- Upright plate that carries the inner end of a track's drive shaft and holds its gearbox against turning.
- Datum: shaft axis; x rearward, z up, in mm.
- Front: butts on a tie at x −248, z −50 to 0. A 50 mm rail, z 0 to 50, lies against its outer face as far as x −123.
- Rear: sits on a tube with its front face at x 177 and its top at z −70.
- Flange bearing on the outer face: 143 square, four M14 on a 111 square, shaft 50.
- Behind the bearing, a 6 mm bridge plate is welded to the outer face at x 79 to 85, z −30 to 30. It joins this plate to the one that carries the shaft's outer bearing.
- Torque arm: M16 bolt, 200 from the axis, pointing forward and 10° down.
- A control box screws to the rear edge at x 195 with M5, at z −16 and 54.
- Loads: 6.8 kN lengthwise and 7.1 kN upright at the bearing, 4.5 kN across the torque arm.
- Outdoors; 200 a year.

One plate can hold the bearing, the torque arm and the box, so their positions are set in one piece and not by several welded brackets. I take S355, 10 mm thick, laser cut. The bolt holes are drilled afterwards.

The thickness lets M5 threads go into the rear edge, 12 mm deep, with 2.5 mm of steel on each side.

The torque bolt lies 51 mm behind the front tie. The torque arm's 4.5 kN alone bends the 94 mm high section at the tie with 230 N m, or 16 MPa.

The front edge butts on the tie, and the plate laps the rail for 125 mm. At the rear, a notch sits on top of the tube and against its face, which locates the plate before welding. Round the shaft it is 146 mm high, just more than the bearing's flange, with a 92 mm hole. Two windows are cut in the web.

CAD program (OpenSCAD, mm):

```openscad
// Inner drive plate. Drawn flat about the drive shaft: x rearward, y up (the brief's z),
// z through the thickness. The x and z in the constants count from the chassis's origin.
// It runs from the front tie to the rear tube, and carries a flange bearing, the torque
// arm's sleeve and the control box.

$fn = 96;

SPROCKET_X = 1283;
SPROCKET_Z = 235;
FRAME_TUBE = [70, 50, 2.5];
RAIL_TUBE = [50, 50, 3];
RACK_TUBE = [50, 25, 2];
INNER_PLATE_T = 10;
BEAM_TOP = 235;
DECK_TOP = BEAM_TOP + FRAME_TUBE[1];
OUTRIGGER_X = 1000;
TIE_Z = BEAM_TOP - FRAME_TUBE[1] / 2;
TIE_UNDER = TIE_Z - FRAME_TUBE[1] / 2;
TIE_REAR = OUTRIGGER_X + FRAME_TUBE[0] / 2;
REAR_TIE_FRONT = 1460;
REAR_TIE_UNDER = 140;
REAR_TIE_TOP = REAR_TIE_UNDER + RACK_TUBE[1];
PLATE_SIDE = 146;    // the plate's height at the bearing
SHAFT_HOLE_D = 92;   // its hole for the shaft
PLATE_WINDOWS = [[1155, 209, 80, 42], [1415, SPROCKET_Z, 80, 96]];  // x, z, length, height
WINDOW_R = 15;
UCF_BOLTS = 111;
TORQUE_ARM_L = 200;
TORQUE_ARM_TURN = 190;
BOX_X = 1410;
BOX_Z = 254;
TRAY_H = 70;
TRAY_T = 2;
PLATE_REAR = BOX_X + TRAY_H - TRAY_T;
EAR_SCREW_STEP = 70;
EAR_TAP_D = 5;       // M5
EAR_TAP_L = 12;
CLEARANCE_14 = 15.5;
CLEARANCE_16 = 17.5;
eps = 0.01;

low = SPROCKET_Z - PLATE_SIDE / 2;
high = SPROCKET_Z + PLATE_SIDE / 2;
neck = SPROCKET_X - PLATE_SIDE / 2;
rail = DECK_TOP - corner_r(RAIL_TUBE);
foot = REAR_TIE_UNDER + 2;

function corner_r(section) = 2 * section[2];

module about_shaft() {
    translate([-SPROCKET_X, -SPROCKET_Z]) children();
}

module rounded_rectangle(length, height, r) {
    offset(r = r) square([length - 2 * r, height - 2 * r], center = true);
}

module bearing_holes() {
    for (a = [-1, 1], b = [-1, 1])
        translate([a * UCF_BOLTS / 2, b * UCF_BOLTS / 2])
            circle(d = CLEARANCE_14);
}

// In the inner drive plate's rear edge.
module ear_holes() {
    for (a = [-1, 1])
        translate([PLATE_REAR - SPROCKET_X - EAR_TAP_L,
                   BOX_Z + a * EAR_SCREW_STEP / 2 - SPROCKET_Z,
                   INNER_PLATE_T / 2])
            rotate([0, 90, 0])
                cylinder(d = EAR_TAP_D, h = EAR_TAP_L + eps);
}

module outline() {
    polygon([
        // seats on the rear tie
        [REAR_TIE_FRONT, foot],
        [REAR_TIE_FRONT, REAR_TIE_TOP],
        [PLATE_REAR, REAR_TIE_TOP],
        // round the top to the front tie, and back underneath
        [PLATE_REAR, high],
        [neck, high],
        [neck - 40, rail],
        [TIE_REAR, rail],
        [TIE_REAR, TIE_UNDER],
        [TIE_REAR + 35, low],
        [REAR_TIE_FRONT - 50, low],
        [REAR_TIE_FRONT - 15, foot]
    ]);
}

module plate() {
    difference() {
        linear_extrude(height = INNER_PLATE_T)
            difference() {
                about_shaft()
                    difference() {
                        outline();
                        for (w = PLATE_WINDOWS)
                            translate([w[0], w[1]])
                                rounded_rectangle(w[2], w[3], WINDOW_R);
                    }
                circle(d = SHAFT_HOLE_D);
                bearing_holes();
                translate(TORQUE_ARM_L * [cos(TORQUE_ARM_TURN), sin(TORQUE_ARM_TURN)])
                    circle(d = CLEARANCE_16);
            }
        ear_holes();
    }
}

plate();
```
